The sensor head's backbone lies along the robot's driving direction, and a 30 mm square bar slides right through it, carrying lamp and instruments.

Measure from its middle. A plastic guide plugs into each end, its shoulder at 225 mm. The guide has a 30.4 mm square bore, needs at least 10 mm of wall around it for an M5 thread, and is made 0.3 mm smaller than your bore. One M5 screw holds it from the front, 38 mm in from the end. Two aluminium side plates, 12 mm thick with outer faces 232 mm apart, are cut to your outside and welded on. A cable splitter sits on the back with two M4 screws, 163 and 133 mm left of the middle, at mid height. Two small lugs are welded on too.

Worst load: 320 N on one guide, 20 mm outside its shoulder. Wet, dusty field air. Three a year.

The guides size this tube, not the load. A 30.4 mm bore with 10 mm of wall and 0.3 mm of fit needs at least 50.7 mm inside. Stock 60 × 60 × 4 square tube gives 52 mm; the next size down, 50 × 50 × 4, gives only 42 mm.

It is then far stronger than it has to be. The 320 N acts 129 mm outside the side plate, and 41 N m over 15,700 mm³ makes under 3 MPa. That leaves ample margin for the softer zone beside the welds, so 6061-T6 will do, and it matches the plates.

The tube is sawn to 450 mm, so that its ends meet the guides' shoulders. A jig places a 5.5 mm hole 38 mm from each end in the front wall, and two M4 threads in the back wall. Four millimetres hold over five turns of M4, enough for a light splitter.

CAD program (build123d, mm):

```python
"""Cross tube. z runs along it from its left end, seen from the front, so its middle is at z = 225; the front wall faces -x, and y is up."""

from collections import namedtuple
from math import acos, radians, sin, tan
from build123d import *

X = Vector(1, 0, 0)
Z = Vector(0, 0, 1)
CUT = Mode.SUBTRACT
BOTH = (1, -1)
PITCH = {3: 0.5, 4: 0.7, 5: 0.8, 6: 1, 8: 1.25, 10: 1.5, 12: 1.75}
CLEAR = {3: 3.4, 4: 4.5, 5: 5.5, 6: 6.6, 8: 9, 10: 11, 12: 13.5}
SINK = 2.24  # an ISO 10642 head's diameter over its thread's
DRILL_POINT = 118
LEAD_IN = 0.3
Holes = namedtuple("Holes", "kind d depth spots along blind pitch")
Tube = namedtuple("Tube", "w h wall r")


def clear(m, depth, spots, along=-Z):
    return Holes("plain", CLEAR[m], depth, spots, along, False, None)


def tapped(m, depth, spots, along=-Z, blind=False, pitch=None):
    return Holes("tap", m, depth, spots, along, blind, pitch or PITCH[m])


CROSS_TUBE = Tube(60, 60, 4, 0)
CROSS_HALF = 225
BLOCK_SCREW_Z = 38
SPLITTER_X = -173
SPLITTER_SCREWS = (10, 40)
CROSS_TUBE_HOLES = [clear(5, CROSS_TUBE.wall, [(-CROSS_TUBE.w / 2, 0, CROSS_HALF + s * (CROSS_HALF - BLOCK_SCREW_Z)) for s in BOTH], X),
                    tapped(4, CROSS_TUBE.wall, [(CROSS_TUBE.w / 2, 0, CROSS_HALF + SPLITTER_X + x) for x in SPLITTER_SCREWS], -X)]


def rounded_corner(before, corner, after, r):
    """Start, middle and end of the arc that rounds a corner."""
    a, b = (Vector(*before[:2]) - corner).normalized(), (Vector(*after[:2]) - corner).normalized()
    half = acos(a.dot(b)) / 2
    return corner + a * r / tan(half), corner + (a + b).normalized() * (r / sin(half) - r), corner + b * r / tan(half)


def outline(points, plane=Plane.XY):
    """A closed shape through (x, y), or (x, y, corner radius)."""
    corners = [rounded_corner(points[k - 1], Vector(*p[:2]), points[(k + 1) % len(points)], p[2]) if len(p) > 2 else [Vector(*p)] for k, p in enumerate(points)]
    with BuildSketch(plane) as shape:
        with BuildLine():
            for last, corner in zip(corners[-1:] + corners, corners):
                if (corner[0] - last[-1]).length > 1e-6:
                    Line(last[-1], corner[0])
                if len(corner) > 1:
                    ThreePointArc(*corner)
        make_face()
    return shape.sketch


def oblong(w, h, r=0, z=0, at=(0, 0)):
    return outline([(at[0] + a * w / 2, at[1] + b * h / 2, r)[:3 if r else 2] for a, b in ((-1, -1), (1, -1), (1, 1), (-1, 1))], Plane.XY.offset(z))


def drilled(h):
    """The drill's diameter, and how deep its full diameter goes."""
    if h.kind == "tap":
        return round((h.d - h.pitch + 0.001) * 10) / 10, h.depth + 3 * h.pitch * h.blind
    if h.kind == "ream":
        return h.d - (0.2 if h.d < 13 else 0.3), h.depth + 0.5 * h.blind
    return CLEAR[h.d] if h.kind == "sunk" else h.d, h.depth


def drill(holes):
    """Drilled, reamed, tapped and countersunk holes; threads stand at their major diameter."""
    for h in holes:
        core, deep = drilled(h)
        r = core / 2 if h.kind == "sunk" else h.d / 2
        wall = [(0, 0), (SINK * h.d / 2, 0), (r, r - SINK * h.d / 2)] if h.kind == "sunk" else [(0, 0), (r, 0)]
        if h.kind == "ream":
            wall = [(0, 0), (r + LEAD_IN, 0), (r, -LEAD_IN)]
        wall.append((r, -h.depth))
        if h.blind and deep > h.depth:
            wall += [(core / 2, -h.depth), (core / 2, -deep)]
        wall.append((0, -deep - h.blind * core / 2 / tan(radians(DRILL_POINT / 2))))
        tool = Solid.revolve(outline(wall, Plane.XZ).face(), 360, Axis.Z)
        with Locations(*(Plane(spot, z_dir=-h.along) for spot in h.spots)):
            add(tool, mode=CUT)


tube = CROSS_TUBE
length = 2 * CROSS_HALF
holes = CROSS_TUBE_HOLES

with BuildPart() as p:
    extrude(oblong(tube.w, tube.h, tube.r), length)
    extrude(oblong(tube.w - 2 * tube.wall, tube.h - 2 * tube.wall, max(tube.r - tube.wall, 0)), length, mode=CUT)
    drill(holes)

result = p.part
```
